- Lower half of a drone's tail fairing, under a separate roof piece that starts 66 mm up.
- Datum: the seam in front, x aft; heights from the fuselage's lower edge. The section there is 132 mm wide.
- M3 screws: both flanks, x 6.5, 14 mm up, into a former that backs the seam as far as x 11.
- The frame's floor lies 4 to 5.5 mm up. Its 26 mm wide tongue runs aft to x 141, with a camera lead on top. The lead goes down through a rubber grommet in the tongue at x 128, whose flange reaches down to 3 mm up.
- A camera hanger is screwed under the tongue at x 128, driven from above.
- The deck's top is 64 mm up. Arm clamps start at 74 mm; the arms' leads leave under them, as low as 68.6 mm.
- A landing-gear block, 78 mm wide, hangs from the floor and reaches back to x 11.
- It must slide off aft with the arms fitted, once the camera and its hanger are off.
- Air load only; dry outdoor use; two a year.

Sliding aft under fitted arms sets the top edge: it stops at 65.8 mm, above the deck, 8 mm below the arm clamps and 2.8 mm below the arms' leads.

The flanks draw in toward the tail, and the belly sweeps up at 43° from x 58, so the shell ends at about x 129. Over the hanger's screws the belly is already more than 50 mm above the tongue, which leaves room for a short driver.

The tongue and its lead pass through a 27 mm wide slot in the sloping belly. The same slot lets the shell travel back along the tongue, once the lead is drawn up out of its grommet. The slot's lower edge, at 3.7 mm, would catch the grommet's flange by 0.7 mm, so the shell is let down 1 mm as it passes. A recess at the front edge clears the landing-gear block with 0.5 mm a side.

Powder-printed PA12 with a 1.2 mm wall makes the closed, tapering form without supports or tooling. Where the flanks slant in, the wall thins to just over 1 mm at the aft end, enough for air load. It is built upright on its seam, then painted yellow.

The part in CadQuery (millimetres):

```python
"""Tail shell. Ends under the rear arms, so that it slides off with them in place.

The seam in front is at x = 172, and z = 0 is the fuselage's lower edge. Constants that end in _z count from 164 mm below that edge.
"""

import cadquery as cq
from math import cos, pi, radians, sin

half_beam, fullness = 66, 3.2
hull_height = 111
sill_z = 164  # lower edge of the shells
skin = 1.2
seam_gap = 0.4
rear_seam = 172
tail_end, tail_half, tail_taper = 345, 7, 1.5
upsweep_x, upsweep_angle = 230, 43
tail_seam_z = 230
shell_screw_z, shell_screw_x = 178, 6.5
floor_z = 168
floor_edge = [(-290, 40), (-215, 57), (-168, 63), (186, 63), (228, 49), (228, 13), (313, 13)]
former_width = 22
gear_x = (-174, 170)
gear_block = (26, 78)
m3_clear = 3.4
m3_head = 6.2
SIDES = (1, -1)


def arch(x, half, height, base=0):
    """The fuselage's section at x: upright flanks under a full, round roof; flat below."""
    turns = [pi * k / 16 for k in range(17)]
    reach = [(abs(cos(t)) ** fullness + abs(sin(t)) ** fullness) ** (-1 / fullness) for t in turns]
    points = [cq.Vector(x, half * r * cos(t), base + height * r * sin(t)) for r, t in zip(reach, turns)]
    tangents = [cq.Vector(0, 0, s * height * pi / 16) for s in SIDES]
    roof = cq.Edge.makeSpline(points, tangents=tangents, parameters=list(range(17)), scale=False)
    sill = cq.Edge.makeLine(cq.Vector(x, -half, base), cq.Vector(x, half, base))
    return cq.Wire.assembleEdges([roof, sill])


def tail_body(wall):
    """The tail's outside, or with a wall the room in it: it narrows in plan, and its belly sweeps up."""
    start, end, straight = rear_seam - wall, tail_end - wall, rear_seam + former_width / 2
    xs = [start + (end - start) * k / 14 for k in range(15)]
    halves = [half_beam - (half_beam - tail_half) * (max(x - straight, 0) / (tail_end - straight)) ** tail_taper for x in xs]
    a = radians(upsweep_angle)
    body = cq.Solid.makeLoft([arch(x, half - wall, hull_height - 2 * wall, wall) for x, half in zip(xs, halves)])
    belly = (
        cq.Workplane(cq.Plane(origin=(upsweep_x, 0, 0), xDir=(0, 1, 0), normal=(-sin(a), 0, cos(a))))
        .workplane(offset=wall)
        .rect(400, 400)
        .extrude(-200)
    )
    return cq.Workplane(obj=body).cut(belly)


# the room between the front seam and the seam under the rear arms
bounds = (
    cq.Workplane("XY")
    .box(200, 200, 200, centered=(False, True, False))
    .translate((rear_seam + seam_gap / 2, 0, tail_seam_z - seam_gap / 2 - sill_z - 200))
)
tail = tail_body(0).cut(tail_body(skin)).intersect(bounds)

# for the floor's tongue and the camera's lead
tail = tail.cut(
    cq.Workplane("XY")
    .box(24, 2 * floor_edge[-1][1] + 1, 8, centered=(True, True, False))
    .translate((upsweep_x + 10, 0, floor_z - 0.3 - sill_z))
)
tail = tail.cut(
    cq.Workplane("XY").box(gear_block[0] + 1, gear_block[1] + 1, 6).translate((gear_x[1], 0, 0))
)

# screws on both flanks, about the sill line
for s in SIDES:
    place = cq.Plane(
        origin=(rear_seam + shell_screw_x, s * (half_beam + 1), shell_screw_z - sill_z),
        xDir=(1, 0, 0),
        normal=(0, s, 0),
    )
    tail = tail.cut(cq.Workplane(place).circle(m3_clear / 2).extrude(-4))
    tail = tail.cut(cq.Workplane(place).circle(m3_head / 2).extrude(-1))

result = tail
```
